We need the piece that anchors an electric actuator under the front deck of a self-driving sweeper. The actuator lifts the side brushes.

Take the actuator's pin as datum. The deck's underside is 75 mm above it. A steel bulkhead stands 253 mm behind it and a steel bracket 103 mm ahead; both reach up to the deck, and all three can be welded to. The actuator's eye is 20 mm wide and centred on the machine's middle plane. Its pin is a shoulder screw, 8 × 20 mm with an M6 thread, put in from the left, so your piece sits on the right of the eye.

The actuator lies almost level and pushes or pulls 500 N along the machine. It swings a few degrees as it works. From the pin it runs rearward; its gearbox is 32 mm wide, starts 17 mm behind the pin and reaches 16 mm above it. The area is wet and dusty. 200 a year.

The pull runs lengthwise, so one upright plate in that direction takes it in its own plane. I cut it from 5 mm S235 and weld it to the deck, the bulkhead and the front bracket. It is 356 mm long and 35 mm deep, which also stiffens the deck between those two.

Only at the pin does it reach lower, as a tab that ends 13 mm below the pin. The tab widens upward, because the bending grows with distance from the pin. Its rear edge first runs straight up, 5 mm clear of the gearbox.

The pin stands out from one side, so the 500 N acts 12.5 mm from the plate's middle and twists the tab with 6.3 N m. Just above the pin, where the tab is 31 mm wide, that gives about 27 MPa of shear. At 3 mm thickness it would be about 66 MPa.

The hole is 6.2 mm for the M6 thread, so the pin's shoulder seats on the plate. Laser cutting gives the whole outline with no bends, and powder coating follows the welding.

The model, in CadQuery:

```python
"""Deck spine. Runs under the deck from the bulkhead to the front bracket, and carries the brush lift's actuator.

Drawn in the machine's coordinates: the pin's axis lies at y = -822, z = 300, and x = 0 is the machine's middle plane. The front is toward -y, the left toward +x, and z points up.
"""

import cadquery as cq

PLATE_T = 3
LUG_T = 5
BULKHEAD_Y = -566
DECK_Z = 375
LUG_DROP = 75
BRUSH_LUG_Y = -822
EYE_W = 20
PUMP_WALL_Y = -925

back, y, z, low = BULKHEAD_Y - PLATE_T, BRUSH_LUG_Y, DECK_Z - LUG_DROP, DECK_Z - 35

# Rounded corners (y, z, radius)
rounded = [
    (y + 35, low, 15),
    (y + 12, z + 22, 8),
    (y + 12, z - 13, 8),
    (y - 12, z - 13, 8),
    (y - 35, low, 20),
]

spine = (
    cq.Workplane("YZ", origin=(-EYE_W / 2 - LUG_T, 0, 0))
    .polyline(
        [(back, DECK_Z), (back, low)]
        + [c[:2] for c in rounded]
        + [(PUMP_WALL_Y, low), (PUMP_WALL_Y, DECK_Z)]
    )
    .close()
    .moveTo(y, z)
    .circle(6.2 / 2)
    .extrude(LUG_T)
)

for cy, cz, radius in rounded:
    corner = cq.selectors.NearestToPointSelector((-EYE_W / 2 - LUG_T / 2, cy, cz))
    spine = spine.edges(corner).fillet(radius)

result = spine
```
